- Joins a thin metal bellows to the moving stem of a vacuum switch, and keeps arc droplets off the nearest folds.
- Datum: the stem's shoulder, 22 mm across, facing away from the contacts. A filler washer, 22 × 19 × 0.1 mm, lies on it; the stem continues at 18.9 mm.
- The bellows is 40 mm outside and 27 mm inside. Its flat end lip is brazed through a washer 40 × 29 × 0.1 mm, whose contact side lies 3.1 mm from the datum towards the contacts. The bellows needs centring.
- Part of the vacuum wall: air inside the bellows, vacuum outside. The air pushes with 89 N towards the contacts.
- Moves 6 mm inside a ceramic bore of 51 mm.
- Live at 7.2 kV, with a floating shield facing it.
- Brazed at 820 °C with silver-copper; 20,000 a year.

The bellows' lip sits nearer the contacts than the stem's shoulder, so the floor has to be dished. I draw a cup from 0.8 mm 304L sheet and push its centre back by 4 mm. The dish takes the end of the stem's head, and its outside forms a collar, 26.9 mm across, that centres the 27 mm bellows. The lip lies flat on the floor round it.

The 19 mm hole is pierced after drawing and fits the stem with 0.1 mm for filler, or 0.09 mm once plated. Air pressure pushes the dished floor against the shoulder, so that seam works in compression.

After piercing, the shield is plated all over with 5 µm of electrolytic nickel, which silver-copper wets well. On bare 304L, chromium oxide keeps the filler from wetting reliably at 820 °C, and flux is barred from a vacuum, so both seams might leak. The bellows' lip is bare 316L, and I ask the bellows' designer for the same 5 µm on the lip only, not on the folds. Without it, the bellows' seam may still leak. The two coats leave 0.08 mm of the 0.1 mm play between collar and bellows.

The skirt is 45 mm across and 12 mm long. It hides the first 11 mm of the bellows, clears the folds by 1.7 mm and the ceramic by 3 mm. The edge facing the other shield has a 2.4 mm radius to lower the field.

The part in build123d (millimetres):

```python
"""Bellows shield.

z = 0 is the floor's face towards the contacts, 3.9 mm from the datum on the stem; z points away from the contacts.
"""

from build123d import *

BRAZE_GAP = 0.1  # on the diameter of a brazed seat
MOVING_SEAT = 19
BELLOWS_ID = 27
COLLAR_D, COLLAR_H, COLLAR_R = BELLOWS_ID - BRAZE_GAP, 4, 1
SHIELD_T = 0.8  # 304L sheet; the 0.005 of nickel plated on each face isn't drawn
HOOD_D, HOOD_L, HOOD_R = 45, 12, 2.4  # bellows shield


def collared(corners, radii, thickness):
    """The same shell with the bellows' collar drawn up from its floor."""
    bore_r = COLLAR_D / 2 - thickness
    return [(0, COLLAR_H), (bore_r, COLLAR_H), (bore_r, 0), *corners[1:]], [COLLAR_R, COLLAR_R + thickness, *radii], thickness


HOOD = collared([(0, 0), (HOOD_D / 2, 0), (HOOD_D / 2, HOOD_L)], [HOOD_R], SHIELD_T)


def drawn_shell(corners, radii, thickness, hole=0):
    with BuildPart() as shell:
        with BuildSketch(Plane.XZ):
            with BuildLine():
                FilletPolyline(corners, radius=radii)
                offset(amount=thickness, side=Side.LEFT)
            make_face()
        revolve(axis=Axis.Z)
        if hole:
            Hole(hole / 2)
    return shell.part


result = drawn_shell(*HOOD, hole=MOVING_SEAT)
```
